A driverless truck needs a level floor across its nose, top face 94 mm above ground, to hold two castors, a scanner and two corner lamps. With x from the nose and y from the middle, it fits inside a skirt, 4 thick, whose inner face is an arc of radius 753 starting at x 7, with sides at y ±269, joined at each corner by a 6 mm flat and a bend of radius 34; two ledges also carry it at x 140 to 150, y ±107 to 115. Castors bolt up from below at (100, ±195), four M8 on a 58 square, with a 54 barrel standing through; one may take 1.6 kN. The scanner's plate needs M5 at (32 and 74, ±54), the lamps M4 at (54, ±218) and (81, ±254). Lamps reach 11 in from the skirt's outer face at the corners, from about y ±209 on the nose to x 88 on the sides, a sounder box 16 over y ±85. One cable passes at (60, -120), and a steered tyre sweeps radius 106 about x 200. Sixty a year.

Everything here bolts to one level, so a single flat plate does the job: mild steel S235, laser-cut, then drilled and tapped. I make it 8 thick. That gives an M8 castor screw a full diameter of thread, so no nuts are needed above.

With 1.6 kN on one castor, I treat the plate as a beam of 158 mm between skirt and ledge. Beside the 55 barrel hole about 62 mm of width is left, which gives some 96 MPa.

The outline follows the skirt's inside, so the edge can be welded to it. A castor pushes the plate up, so it must be welded to both ledges too; merely resting there, it would lift off and lose that support. At the back a round cut of radius 112 clears the tyre by 6. The front edge steps back 12.5 behind the sounder box and 7 at the lamps. About 68 mm of plate remains between box and wheel, which keeps left and right in one piece. The cable hole is 12, room for a grommet.

CAD program (CadQuery, mm):

```python
"""Front shelf. x from the nose, y from the middle; its underside, 86 above ground, is on z = 0."""

import math
import cadquery as cq

SIDES = (-1, 1)
NOSE_R = 760
SEAM = 0.5
SKIN_T = 4
BODY_HALF = 273
SKIRT_SET, SKIRT_CORNER, SKIRT_FLAT = 3, 38, 6  # the flat lies between two rolled bends
CORNER_LIGHT = (210, 88, 80)
LIGHT_DEEP = 11
LIGHT_SCREWS = [(54, 218), (81, 254)]
SOUNDER_HALF = 85
SOUNDER_DEEP = 12
SHELF_T = 8
SHELF_BACK = 150
SHELF_ROOM = 112
SHELF_WAY = 12
CASTOR_X = 100
CASTOR_Y = 195
CASTOR_PITCH = 58
CASTOR_HOLES = [(s * CASTOR_PITCH / 2, t * CASTOR_PITCH / 2) for s in SIDES for t in SIDES]
CASTOR_BARREL = (54, 60)
STEER_X = 200
SCANNER_PLATE_HOLES = [(x, s * 54) for s in SIDES for x in (32, 74)]
SHELF_CABLES = (60, -120)


def sin(degrees):
    return math.sin(math.radians(degrees))


def cos(degrees):
    return math.cos(math.radians(degrees))


def moved(points, dx, dy):
    return [(x + dx, y + dy) for x, y in points]


def skirt_plan(inset, back):
    """The plan inside the skirt's outer face, up to x = back."""
    big, small = NOSE_R - SKIRT_SET - inset, SKIRT_CORNER - inset
    half = BODY_HALF - inset
    sweep = math.degrees(math.asin((half - small) / math.hypot(big - small, SKIRT_FLAT)) - math.atan2(SKIRT_FLAT, big - small))
    x0, y0 = NOSE_R - big * cos(sweep), big * sin(sweep)
    x1, y1 = x0 + SKIRT_FLAT * sin(sweep), y0 + SKIRT_FLAT * cos(sweep)
    x2 = x1 + small * cos(sweep)
    return (
        cq.Workplane("XY")
        .moveTo(back, -half)
        .lineTo(x2, -half)
        .tangentArcPoint((x1, -y1), relative=False)
        .lineTo(x0, -y0)
        .threePointArc((NOSE_R - big, 0), (x0, y0))
        .lineTo(x1, y1)
        .tangentArcPoint((x2, half), relative=False)
        .lineTo(back, half)
        .close()
    )


def on_nose(y, inset=0):
    """A place on the skirt's nose, in plan."""
    angle = math.degrees(math.asin(y / NOSE_R))
    r = NOSE_R - SKIRT_SET - inset
    return NOSE_R - r * cos(angle), r * sin(angle)


def corner_zone(side):
    """The part of the plan that a corner light takes."""
    start, end, _ = CORNER_LIGHT
    outer, inner = (on_nose(start, inset) for inset in (-10, 30))
    corners = [outer, inner, (end, BODY_HALF - 30), (end, BODY_HALF + 10), (outer[0], BODY_HALF + 10)]
    return cq.Workplane("XY").polyline([(x, side * y) for x, y in corners]).close()


lights = (
    corner_zone(-1).extrude(SHELF_T)
    .union(corner_zone(1).extrude(SHELF_T))
    .cut(skirt_plan(LIGHT_DEEP, SHELF_BACK).extrude(SHELF_T))
)
box = (
    cq.Workplane("XY")
    .rect(SHELF_BACK, 2 * SOUNDER_HALF + 2)
    .extrude(SHELF_T)
    .cut(skirt_plan(SKIN_T + SOUNDER_DEEP + SEAM, SHELF_BACK).extrude(SHELF_T))
)
wheel_room = (
    cq.Workplane("XY")
    .center(STEER_X + SHELF_ROOM, 0)
    .slot2D(4 * SHELF_ROOM, 2 * SHELF_ROOM)
    .extrude(SHELF_T)
)

shelf = skirt_plan(SKIN_T, SHELF_BACK).extrude(SHELF_T).cut(wheel_room).cut(lights).cut(box)
for points, d in (
    ([p for s in SIDES for p in moved(CASTOR_HOLES, CASTOR_X, s * CASTOR_Y)], 8),
    ([(CASTOR_X, s * CASTOR_Y) for s in SIDES], CASTOR_BARREL[0] + 1),
    (SCANNER_PLATE_HOLES, 5),
    ([SHELF_CABLES], SHELF_WAY),
    ([(x, s * y) for s in SIDES for x, y in LIGHT_SCREWS], 4),
):
    shelf = shelf.cut(cq.Workplane("XY").pushPoints(points).circle(d / 2).extrude(SHELF_T))

result = shelf
```
